Solder wire of 0.8 to 1.2 mm reaches the iron through a plastic tube and leaves through a thin steel needle. Between the two we need a small holder that can be aimed and clamped.

Distances are along the wire, from the wire's point, which is level with the end of the iron's tip and 5 mm to the side of the tip's axis. The needle's hub is 6 mm across with an internal M4 thread, open from 35 down to 27.5. The tube is PTFE, 3 mm outside, and can be screwed into an M3 thread. A swivel centred at 42 grips the holder: it has a 5.1 mm cross hole, 10 mm long, and an M3 set screw. Some shift along the wire is wanted for setting.

The wire must not catch anywhere when a new one is pushed through. The needle is changed often. Flux and heat from a 450 °C tip are close. Supply 200 a year.

A round part with a fine bore and threads at both ends suits turning. Brass C360 cuts cleanly, and nickel plating protects it from flux.

The bore is 1.5 mm, so wire of 1.2 mm passes with 0.3 mm to spare. At the tube's end it opens through 2.5 mm with a 60° cone, 0.87 mm long, which guides a fresh wire in. A common drill's point would leave a cone only 0.3 mm long and 118° across, and the cut end of soft solder can still catch on that; a 2.5 mm drill ground to 60° cuts the longer one.

The front end is an M4 stud 7 mm long, with a relief 3 mm across behind the thread so that the needle's hub seats squarely against the shoulder at 35. The needle then unscrews without disturbing the aim.

Behind it, a plain 5 mm shank runs for 14 mm. The swivel grips 10 mm of that, so the holder can shift about 2 mm each way. The head is 7 mm across to leave a wall round the M3 thread, which is 6 mm deep and holds the tube.

CAD program (CadQuery, mm):

```python
"""Needle holder. M4 for the needle; the PTFE feed tube screws into the M3 thread in its head."""

import cadquery as cq

ROD_D = 5
NEEDLE_HUB, NEEDLE_HOLDER_END = (20, 35), 63           # from the wire's point

seat, end = NEEDLE_HUB[1], NEEDLE_HOLDER_END
profile = [(1.5, seat - 7), (3, seat - 7), (4, seat - 6.5), (4, seat - 1.6), (3, seat - 1.6), (3, seat), (ROD_D, seat), (ROD_D, end - 14), (7, end - 13), (7, end - 1), (5, end), (3, end),
           (3, end - 6), (2.5, end - 6), (2.5, end - 8), (1.5, end - 8.87)]      # (diameter, z); ends in the 60° cone that guides the wire in

result = (
    cq.Workplane("XZ")
    .polyline([(d / 2, z) for d, z in profile])
    .close()
    .revolve(360, (0, 0), (0, 1))
)
```
